We need a pivot for the lifting gear of an adjustable bench. It joins a forked link to the two stays that bring the player's weight down to it, and all four strips must stay free to turn.

- The stack, from the middle outward on each side: a link strip from 11 to 14 mm, then a stay from 14.4 to 17.4 mm. The space between the link strips is empty.
- All four holes are 8.1 mm.
- Each stay pushes with up to 2.2 kN across the pivot, and the link strip beside it pushes back.
- It is put in from one side and closed from the other, for good.
- Closing it mustn't pinch the strips.
- Standard M6 washers, 12 x 1.6 mm, are on hand.
- 40,000 a year.

Closing a rivet squeezes whatever lies under its head, so the strips have to be kept out of the squeeze. A shoulder 8 mm across and 35.6 mm long carries the whole 34.8 mm stack and leaves 0.8 mm of play. Beyond it a 6 mm shank, 1.6 mm long, takes an M6 washer, which is clenched hard against the shoulder's end.

The washer is needed because the upset head is only 9.5 mm across, and would cover an 8.1 mm hole by just 0.7 mm. At the other end, the formed head is 12 mm across and 2 mm thick.

Stay and link strip push 3.4 mm apart, so the rivet bends with 2,200 x 3.4 / 50 = 150 MPa, and the shear is 44 MPa. Soft C10C carries that, and it can be cold-headed and then upset at assembly. It is zinc-plated before fitting.

The model, in CadQuery:

```python
"""Stay rivet, drawn as set. z = 0 is the underside of the formed head, 17.8 mm from the middle of the stack."""

import cadquery as cq

NUT_L = 21.6
PIVOT_D = 8
SHANK_D = 6
SIDE_PLAY = 0.4
HEAD_D, HEAD_H, UPSET_D, UPSET_H, RIVET_EDGE = 12, 2, 9.5, 2.2, 0.5
SHEET = 3
LINK_Y = (NUT_L + SIDE_PLAY) / 2  # inner face of a link strip
LAYER = SHEET + SIDE_PLAY  # a stay lies further out than its link strip by this much
WASHER_M6 = (6.4, 12, 1.6)
STAY_GRIP = 2 * (LINK_Y + 2 * LAYER)

pin = (
    cq.Workplane("XY", origin=(0, 0, -HEAD_H))
    .circle(HEAD_D / 2)
    .extrude(HEAD_H)
    .faces(">Z")
    .workplane()
    .circle(PIVOT_D / 2)
    .extrude(STAY_GRIP)
    .faces(">Z")
    .workplane()
    .circle(SHANK_D / 2)
    .extrude(WASHER_M6[2])
    .faces(">Z")
    .workplane()
    .circle(UPSET_D / 2)
    .extrude(UPSET_H)
)

result = pin.faces("<Z or >Z").edges().chamfer(RIVET_EDGE)
```
